Our window remote needs a holder on the wall, from which it can be worked or taken out with one hand.

The remote is a flat box, 44 mm wide, 112 mm long and 10 mm thick, with corners of 7 mm radius. It weighs well under 100 g. Measured from its lower end, the keys begin 48 mm up and lie flush with the front, in the middle of the width. Pressing one takes 3.5 N toward the wall. The remote should go in from above, rest on its lower end and not tip forward.

The holder is fixed to a plain indoor wall with two 3 mm countersunk screws, whose heads must not scratch the remote. It sits in view in a living room. We need 20,000 a year.

Gravity keeps the remote in, so the cradle is an open pocket without any catch. It is moulded in ABS. The slot is 44.5 mm wide, 0.25 mm more than the remote on each side, and closed at the bottom with the same rounded corners.

The cradle ends 46 mm above the remote's lower end, 2 mm short of the keys. A rim 6.5 mm high surrounds the pocket on three sides. Over 27 mm of its length the sides rise further and end in lips that reach 3.5 mm inward over the remote's front, 0.25 mm clear of it. They stop it from tipping forward.

Such lips would trap the mould's core. Two windows in the floor, right under them, let the core reach their undersides, so no slides are needed.

The floor is 1.8 mm thick and ends below the keys. When the top key is pressed, the remote bears on the floor's upper edge, and the lips hold its lower part with about 3.5 x 32 / 33 = 3.4 N. Two countersunk holes, 25 mm apart on the centreline, take the screws. Their countersinks are 6.6 mm wide, so that the 6 mm head of a common 3 mm wood screw lies (6.6 - 6) / 2 = 0.3 mm below the floor's face. A width of 5.6 mm suits machine screws only: the wood screw's head would stand (6 - 5.6) / 2 = 0.2 mm proud and scratch the remote. Down to the 3.4 mm hole the countersink is (6.6 - 3.4) / 2 = 1.6 mm deep, which the 1.8 mm floor has room for.

CAD program (CadQuery, mm):

```python
"""Cradle. y points up, from the middle of the remote's length, 56 mm above its lower end; z = 0 lies on the wall."""

import math
import cadquery as cq

CLEAR = {2.2: 2.5, 2.5: 2.9, 3: 3.4, 4: 4.3}  # clearance holes
CRADLE_SINK = 6.6  # the 6 mm head of a 3 mm wood screw lies 0.3 below the floor's face
SHELL = 1.6
REMOTE_W = 44
REMOTE_L = 112
REMOTE_T = 10
REMOTE_R = 7
CRADLE_T, CRADLE_TOP, CRADLE_RIM, CRADLE_PLAY = 1.8, -10, 6.5, 0.25
LIP_Y0, LIP_Y1, LIP_W = -43, -16, 3.5
CRADLE_HOLES = (-20, -45)


def lean(height, draft):
    return abs(height) * math.tan(math.radians(draft))


def pad(x, y, width, length, z0, z1, draft=1.0, r=0.0):
    """A block of that size at z0, which narrows by its draft on the way to z1."""
    ends = []
    for z, less in ((z0, 0), (z1, lean(z1 - z0, draft))):
        end = cq.Sketch().rect(width - 2 * less, length - 2 * less)
        if r:
            end = end.vertices().fillet(r - less)
        ends.append(end.moved(cq.Location(cq.Vector(0, 0, z - z0))))
    return cq.Workplane("XY", origin=(x, y, z0)).placeSketch(*ends).loft(ruled=True)


SLOT_W, SLOT_END, LIP_Z = REMOTE_W + 2 * CRADLE_PLAY, -REMOTE_L / 2 - 0.05, CRADLE_T + REMOTE_T + CRADLE_PLAY
LIP_MID, LIP_L = (LIP_Y0 + LIP_Y1) / 2, LIP_Y1 - LIP_Y0


def lip_windows(body):
    for side in (-1, 1):
        body = body.cut(pad(side * (SLOT_W - LIP_W - 0.6) / 2, LIP_MID, LIP_W + 0.6, LIP_L, LIP_Z, 0, -0.6))
    return body


width, end = SLOT_W + 2 * CRADLE_T + 0.4, SLOT_END - CRADLE_T
cradle = (
    pad(0, end + 50, width, 100, 0, CRADLE_RIM, 1, REMOTE_R + CRADLE_T)
    .cut(pad(0, CRADLE_TOP + 50, 2 * width, 100, CRADLE_RIM, 0, 1))
    .cut(pad(0, SLOT_END + 50, SLOT_W, 100, CRADLE_T, CRADLE_RIM, -1, REMOTE_R))
)
lips = (
    pad(0, LIP_MID, width, LIP_L, 0, LIP_Z + SHELL, 1)
    .faces(">Z")
    .edges("|Y")
    .fillet(2)
    .cut(pad(0, LIP_MID, SLOT_W, 2 * LIP_L, LIP_Z, 0, -0.6))
    .cut(pad(0, LIP_MID, SLOT_W - 2 * LIP_W, 2 * LIP_L, LIP_Z, LIP_Z + SHELL, -10))
)
cradle = (
    lip_windows(cradle.union(lips))
    .copyWorkplane(cq.Workplane("XY", origin=(0, 0, CRADLE_T)))
    .pushPoints([(0, y) for y in CRADLE_HOLES])
    .cskHole(CLEAR[3], CRADLE_SINK, 90)
)

result = cradle
```
